The feed lever of a terminal crimping applicator hangs beside an upright wall and swings through up to 15 degrees, 120 times a minute. Design the shaft it hangs on. Distances count from the wall's right face.

- Wall: 11 mm thick, with a plain 12 mm hole. Its left side is open to tools.
- Lever: on the right, 12.9 mm thick, with a ground 16 mm bore. From 10.5 mm below the bore's centre it is 3 mm thicker, on the side away from the wall. It must turn freely but not wander sideways by more than a few tenths.
- Roller arm: passes up and down in front of the shaft's end, 17 mm from the wall.

The shaft carries about 130 N across its axis: 200 N from the drive roller, less 53 N of spring pull and 15 N of strip drag. It must not work loose, since the feed's end position depends on it. Grease reaches the bore once a shift, in a dry workshop. Quantity: 600 a year.

The shaft must be tight in the wall while the lever stays free on it. A shoulder separates the two. The 15.96 mm journal butts against the wall round the 12 mm hole, and an M12 lock nut on the left pulls it tight without pinching the lever. The journal is 13.1 mm long, which gives the lever 0.2 mm of end play.

The head is 20 mm across but only 3 mm thick. It ends 16.1 mm from the wall, 0.9 mm short of the passing arm, and its rim clears the lever's thicker part by 0.5 mm.

In the wall runs a ground shank of 11.96 mm, then a relief; the thread begins 1 mm beyond the wall. A 5 mm hexagon socket in the threaded end holds the shaft while the nut is turned, both from the open side.

Strength is no issue: 130 × 13.1/168 = 10 MPa at the wall. Wear is, so the shaft is turned from 42CrMo4, nitrided and ground.

CAD program (build123d, mm):

```python
"""Pivot shaft. z = 0 lies under the head, the wall's right face at z = -13.1; the thread points to -z.
WALL_X, HUB_X and PIVOT_END count rightward from the applicator's middle, HOUSE_X leftward to the wall's left face."""

from build123d import *

FIT = 0.04
HOUSE_X = 30
WALL_X = -19
HUB_X = -6
JOURNAL_D, PIVOT_M, PIVOT_HEAD, PIVOT_END, PIVOT_KEY = 16, 12, (20, 3), -48.5, 5
Z = Vector(0, 0, 1)
UP = (Align.CENTER, Align.CENTER, Align.MIN)
CUT = Mode.SUBTRACT


def outline(*corners, mode=Mode.ADD):
    """A polygon in the open sketch; a third number rounds that corner."""
    Polygon(*[c[:2] for c in corners], align=None, mode=mode)
    for u, v, r in (c for c in corners if len(c) == 3):
        fillet(vertices().sort_by_distance((u, v, 0))[0], r)


def bore(places, way, d, depth):
    with Locations(*[Plane(p, z_dir=way) for p in places]):
        Cylinder(d / 2, depth, align=UP, mode=CUT)


def spun(*profile):
    """Revolves a half section (r, z) about the z axis."""
    with BuildSketch(Plane.XZ) as section:
        outline(*profile)
    revolve(section.sketch, Axis.Z)


JOURNAL_L, SHANK_L, RELIEF, PIVOT_L = HUB_X + 0.1 - WALL_X, HOUSE_X + WALL_X - 3, 4, HUB_X + 0.1 - PIVOT_END


def hex_socket(top, size, depth):
    with BuildSketch(Plane.XY.offset(top)) as socket:
        RegularPolygon(size / 2, 6, major_radius=False)
    extrude(socket.sketch, -depth, mode=CUT)


(head, t), r, m, root = PIVOT_HEAD, (JOURNAL_D - FIT) / 2, PIVOT_M / 2, PIVOT_M / 2 - 1.3
shank = JOURNAL_L + SHANK_L
with BuildPart() as p:
    spun((0, t), (head / 2 - 0.5, t), (head / 2, t - 0.5), (head / 2, 0), (r, 0), (r, -JOURNAL_L), (m - FIT / 2, -JOURNAL_L),
         (m - FIT / 2, -shank), (root, -shank), (root, -shank - RELIEF), (m, -shank - RELIEF), (m, m - root - PIVOT_L),
         (root, -PIVOT_L), (0, -PIVOT_L))
    bore([(0, 0, -PIVOT_L)], Z, PIVOT_KEY, PIVOT_KEY + 2)
    hex_socket(PIVOT_KEY - PIVOT_L, PIVOT_KEY, PIVOT_KEY)  # a key holds the shaft against its lock nut

result = p.part
```
